A laboratory gripper holds beakers and their lids between four upright fingers, two on each jaw. Design the finger: 1,600 a year.

- It is held in a plate 6 mm thick, whose hole will be reamed to suit. Nothing may stand above the plate's top.
- A silicone sleeve, 3.8 mm bore, 7 mm outside and 9 mm long, is stretched over its lower part. It touches the glass between 24.5 and 33.5 mm below the plate.
- Force at the sleeve, square to the finger: 23 N in use, 46 N at peak.
- The sleeved finger goes down between lids that stand 13 mm apart.
- Sideways give under 0.2 mm in use.
- Splashes of acids and bases, wiped off daily.
- Worn fingers are replaced together with their plate.

A plain pin is enough, since a set is changed with its plate and needs no thread or shoulder. It is a length of 420 stainless bar with both ends turned, ground to 4 mm and passivated. In acid splashes 420 resists less well than 304, so the daily wipe matters.

At 4 mm the sleeve is stretched by 0.2 mm and grips. In use, 23 N acts 29 mm below the plate: 670 N mm on a section of 6.3 mm³ gives 106 MPa, and twice that at peak. The pin gives way by 0.07 mm.

It is 41.5 mm long: 6 mm pressed into the plate and flush with its top, and 35.5 mm below. That leaves 2 mm under the sleeve.

The upper end has a slender lead-in, 0.3 mm over 1 mm, for pressing in. The lower end tapers by 1.2 mm, which starts the sleeve. It does not guide the finger past a lid's edge: the sleeve's square end stands about 1.5 mm proud of the pin and would land on the lid. The arm must place the finger within the gap, which leaves about 3 mm on each side of the sleeve.

The model, in FreeCAD:

```python
"""Finger. A plain pin, pressed flush into its plate, which is CRANK_T thick; a set of fingers is changed with its plate. z = 0 is the plate's underside."""

import FreeCAD as App
import Part
from FreeCAD import Vector

CRANK_T = 6
FINGER_L = 35.5
FINGER_D = 4


def turned(profile):
    """A profile of (radius, height) revolved about the z axis."""
    points = [Vector(radius, 0, height) for radius, height in profile]
    face = Part.Face(Part.makePolygon(points + points[:1]))
    return face.revolve(Vector(0, 0, 0), Vector(0, 0, 1), 360)


r = FINGER_D / 2
finger = turned([(0, CRANK_T), (r - 0.3, CRANK_T), (r, CRANK_T - 1), (r, 1.2 - FINGER_L), (r - 1.2, -FINGER_L), (0, -FINGER_L)])

result = finger
Part.show(result)
```
